- Clamps the inner rings of two small ball bearings, and the sleeve between them, against a shoulder on a hollow neck. A knife barrel turns on those bearings.
- Datum: lower end of the neck, on its axis.
- Neck: thread M15 x 1 from the end up to 6.4 mm, then a relief groove to 8 mm.
- Lower bearing: 15 x 24 x 5 mm, its underside 7.5 mm up. The inner ring is 17.9 mm across; seal and outer ring turn past it and mustn't be touched.
- Round it turns a barrel with a 22 mm bore.
- Below, an oscillating part comes within 0.8 mm of the neck's end.
- Axial force: about 70 N, alternating 333 times a second.
- Tightened from below with an open spanner before the barrel goes on.
- Some oil mist; 150 pieces a year.

The difficulty is touching one ring and not its neighbour. The top millimetre of the nut is therefore turned down to a land of 17.5 mm, which lies within the inner ring's 17.9 mm and keeps the wider body 1 mm below the seal.

The body is 20 mm across, which leaves 1 mm all round in the turning barrel. At 7 mm high the nut ends 0.5 mm above the neck's end, clear of the oscillating part, and engages nearly 6 mm of the M15 x 1 thread. That is plenty for 70 N.

Two flats, 18 mm apart, cover the lower 3.5 mm, where a spanner can reach.

Thread and clamping land are turned in one chucking, so the land is square to the thread and doesn't tilt the ring. Stainless 303 cuts cleanly and needs only passivating. Threadlocker secures the nut against the vibration.

CAD program (build123d, mm):

```python
"""Neck nut. M15 x 1; its land bears on the inner ring only. Origin: on the axis, at the nut's lower face, 0.5 mm above the neck's end."""

from build123d import *

SIDES = (-1, 1)
CUT = Mode.SUBTRACT
BEARINGS = {"608": (8, 22, 7), "685": (5, 11, 5), "688": (8, 16, 5), "698": (8, 19, 6), "6802": (15, 24, 5), "6808": (40, 52, 7), "7000": (10, 26, 8)}  # ISO 15
LEAD_IN = 0.5
NECK_D, NECK_SEAT_D, NECK_BEARING_W = BEARINGS["6802"]
NECK_LAND_D = 17.5
NECK_NUT_D, NECK_NUT_H, NECK_NUT_FLATS = 20, 7, 18


def slab(x0, x1, y0, y1, z0, z1, mode=Mode.ADD):
    with Locations(((x0 + x1) / 2, (y0 + y1) / 2, (z0 + z1) / 2)):
        Box(abs(x1 - x0), abs(y1 - y0), abs(z1 - z0), mode=mode)


def turned(profile, zero=0):
    """Revolves the corners (diameter, height) or (diameter, height, chamfer) about z; the height zero becomes z = 0."""
    points = [Vector(p[0] / 2, p[1] - zero) for p in profile]
    outline = []
    for k, corner in enumerate(points):
        size = profile[k][2] if len(profile[k]) > 2 else 0
        outline += [corner + (other - corner).normalized() * size for other in (points[k - 1], points[(k + 1) % len(points)])] if size else [corner]
    with BuildSketch(Plane.XZ) as section:
        Polygon(*outline, align=None)
    revolve(section.sketch, axis=Axis.Z)


land = NECK_NUT_H - 1
with BuildPart() as nut:
    turned([(NECK_D, 0, LEAD_IN), (NECK_NUT_D, 0, LEAD_IN), (NECK_NUT_D, land), (NECK_LAND_D, land), (NECK_LAND_D, NECK_NUT_H), (NECK_D, NECK_NUT_H, 0.2)])
    for s in SIDES:
        slab(s * NECK_NUT_FLATS / 2, s * NECK_NUT_D, -NECK_NUT_D, NECK_NUT_D, 0, NECK_NUT_H / 2, CUT)

result = nut.part
```
